This part closes the front of a four-wheeled outdoor robot below its deck. Positions are x from the centre line, y ahead of the middle, z above ground.

- Deck edge, top at z 320: straight at y 423 out to x ±222, slanting to (±323, 366), then back along x ±323.
- M5 threads: (±92, 423, 307) facing ahead; (±323, 208, 307) and (±323, 341, 307) facing sideways.
- Side panels begin at y 194.7.
- Front wheels: 200 x 55, tyre edges rounded 17, centred at (±260, 280, 100). They steer ±45° and rise 12.
- It carries four M18 ultrasonic sensors: two looking ahead, two turned 25 to 35° outward.
- Cooling air: at least 4,000 mm² open, no opening wider than 10 mm.
- Keep 80 mm above ground.
- Rain, grit and light knocks; 20 a year.

One folded sheet can follow the deck's edge all the way round, so there is no seam at the front. I take 2 mm 5052, laser-cut, bent four times and powder-coated black. At 20 a year a press tool would never pay.

The slanting corners face 29° outward. That is the angle two of the sensors want, so all four sit in plain Ø18.4 holes without brackets.

The wheels set the lower edge. At full lock a tyre reaches x 343, which is 18 mm outside the skirt, so the sides stop at z 190 and the corners are cut away below. At that height even a raised, fully turned tyre reaches only about x 315, inside the sheet. Between the wheels the skirt goes down to 95.

Three slots of 200 x 8 give about 4,760 mm² for air. The six screw holes are Ø6 for M5, and the ends leave a 0.6 mm gap to the side panels.

The part in build123d (millimetres):

```python
"""Front skirt. The robot's front points to -y here, so a distance ahead of the middle has a minus sign; z 0 is the ground."""

import math
from functools import cache
from build123d import *

UP = (0, 0, 1)
LEFT = (1, 0, 0)
FRONT = (0, -1, 0)
BOTH = (-1, 1)
UNDER = (Align.CENTER, Align.CENTER, Align.MAX)
SHEET, BEND, SEAM = 2, 2, 0.3  # body sheet, inner radius, half the gap between panels
SKIRT_X, SKIRT_Y, FACET_X, FACET_Y = 325, 425, 223, 368
DECK, ARCH, HEM = 320, 190, 95
PANEL_Y = 195
FACET_FOOT = 0.35  # share of the corner facet that reaches down to the hem
VENT_LONG, VENT_WIDE, VENT_Z = 200, 8, (210, 235, 260)
SONAR_X, SONAR_Z, SONAR_FACET, SONAR_D = 88, 178, 0.4, 18
WING_SCREW_Y, SKIRT_SCREW_X, SKIRT_SCREW_Z = (208, 341), 92, 307


def at(point, out=UP, x=None):
    """A place whose z axis points along out."""
    return Plane(origin=point, z_dir=out, x_dir=x or (LEFT if abs(tuple(out)[0]) < 1e-9 else Vector(UP).cross(Vector(out)))).location


def facet_point(side, end, share, z):
    return side * (FACET_X + share * (SKIRT_X - FACET_X)), end * (SKIRT_Y - share * (SKIRT_Y - FACET_Y)), z


SONARS = [at((s * SONAR_X, -SKIRT_Y, SONAR_Z), FRONT) for s in BOTH] + [at(facet_point(s, -1, SONAR_FACET, SONAR_Z), (s * (SKIRT_Y - FACET_Y), FACET_X - SKIRT_X, 0)) for s in BOTH]
WING_SCREWS = {e: [at((s * SKIRT_X, e * y, SKIRT_SCREW_Z), (s, 0, 0)) for s in BOTH for y in WING_SCREW_Y] for e in BOTH}
BUMPER_SCREWS = {e: [at((s * SKIRT_SCREW_X, e * SKIRT_Y, SKIRT_SCREW_Z), (0, e, 0)) for s in BOTH] for e in BOTH}


def bores(places, d, depth=12):
    """Plain holes from each place inward."""
    with Locations(*[p * Pos(Z=1) for p in places]):
        Cylinder(d / 2, depth + 1, align=UNDER, mode=Mode.SUBTRACT)


def windows(places, long, wide, radius=None, depth=12):
    """Slots, or openings with round corners, from each place inward."""
    with BuildSketch(*[Plane(p * Pos(Z=1)) for p in places]) as outline:
        RectangleRounded(long, wide, radius) if radius else SlotOverall(long, wide)
    extrude(outline.sketch, -depth - 1, mode=Mode.SUBTRACT)


def sides(outline):
    return list(zip(outline, outline[1:] + outline[:1]))


def on_outline(outline, a, b):
    return any(all((p - c).length + (p - d).length - (c - d).length < 1e-6 for p in (a, b)) for c, d in sides(outline))


def inward(outline, a, b):
    """The way from the edge a-b into a flat outline."""
    face = Face(Wire.make_polygon(outline))
    way = face.normal_at().cross(b - a).normalized()
    return way if face.is_inside((a + b) / 2 + way * 0.2) else -way


def folded(facets, out, t=SHEET, r=BEND, welded_to=()):
    """Folded sheet through the outlines of its outer face; out is the side that the first facet looks to.
    Each facet is bent from the first earlier one that shares an edge. Other shared edges are left open for a corner weld."""
    facets, others = ([[Vector(p) for p in f] for f in group] for group in (facets, welded_to))
    faces = [Face(Wire.make_polygon(f)) for f in facets]
    normals = [faces[0].normal_at() * math.copysign(1, faces[0].normal_at().dot(Vector(out)))]

    def trim(k, a, b, way, depth):
        faces[k] = faces[k].cut(Face(Wire.make_polygon([a - way * t, b - way * t, b + way * depth, a + way * depth]))).faces().sort_by(SortBy.AREA)[-1]

    bends, run_out = [], 25
    for k in range(1, len(facets)):
        j, a, b = next((j, a, b) for j in range(k) for a, b in sides(facets[k]) if on_outline(facets[j], a, b))
        along, u, v = (b - a).normalized(), inward(facets[j], a, b), inward(facets[k], a, b)
        turn = (-u).get_signed_angle(v, along)
        normals.append(normals[j].rotate(Axis((0, 0, 0), along), turn))
        radius = r + t if v.dot(normals[j]) < 0 else -r
        back = abs(radius * math.tan(math.radians(turn / 2)))
        trim(k, a - along * run_out, b + along * run_out, v, back)
        trim(j, a, b, u, back)
        for end, way in ((a, -along), (b, along)):
            corner = any((end - p).length < 1e-6 for p in facets[j])
            trim(j, end, end + way * (run_out if corner else 1.5 * t), u, back if corner else back + t)  # bend relief
        bends.append((j, k, a, along, u, v, turn, radius, back))
    for k, facet in enumerate(facets):
        for a, b in sides(facet):
            for j, other in enumerate(facets + others):
                if j != k and not any({j, k} == {bend[0], bend[1]} for bend in bends) and on_outline(other, a, b):
                    way, along = inward(facet, a, b), (b - a).normalized()
                    trim(k, a - along * t, b + along * t, way, t / math.tan(math.radians(way.get_angle(inward(other, a, b)) / 2)) + 0.02)
    solids = [Solid.extrude(face, -normal * t) for face, normal in zip(faces, normals)]
    for j, k, a, along, u, v, turn, radius, back in bends:
        spans = [[(Vector(p) - a).dot(along) for p in faces[i].vertices() if abs((Vector(p) - a).dot(way) - back) < 1e-4] for i, way in ((j, u), (k, v))]
        p, q = (a + u * back + along * s for s in (max(map(min, spans)), min(map(max, spans))))
        section = Face(Wire.make_polygon([p, q, q - normals[j] * t, p - normals[j] * t]))
        solids.append(Solid.revolve(section, abs(turn), Axis(p - normals[j] * radius, along * math.copysign(1, turn))))
    add(solids[0].fuse(*solids[1:], tol=1e-5) if bends else solids[0])


def across(*stations):
    """Facets that span the body between (half width, y, z) stations."""
    return [[(-x0, y0, z0), (x0, y0, z0), (x1, y1, z1), (-x1, y1, z1)] for (x0, y0, z0), (x1, y1, z1) in zip(stations, stations[1:])]


def end_skirt(end):
    facets = across((FACET_X, end * SKIRT_Y, HEM), (FACET_X, end * SKIRT_Y, DECK))
    for s in BOTH:
        facets.append([facet_point(s, end, share, z) for share, z in ((0, HEM), (FACET_FOOT, HEM), (0.96, ARCH), (1, ARCH), (1, DECK), (0, DECK))])
        facets.append([(s * SKIRT_X, end * y, z) for y, z in ((FACET_Y, ARCH), (FACET_Y, DECK), (PANEL_Y + SEAM, DECK), (PANEL_Y + SEAM, ARCH))])
    folded(facets, (0, end, 0))
    bores(WING_SCREWS[end] + BUMPER_SCREWS[end], 6)
    windows([at((0, end * SKIRT_Y, z), (0, end, 0)) for z in VENT_Z], VENT_LONG, VENT_WIDE)


@cache
def make_front_skirt():
    with BuildPart() as skirt:
        end_skirt(-1)
        bores(SONARS, SONAR_D + 0.4)
    return skirt.part


result = make_front_skirt()
```
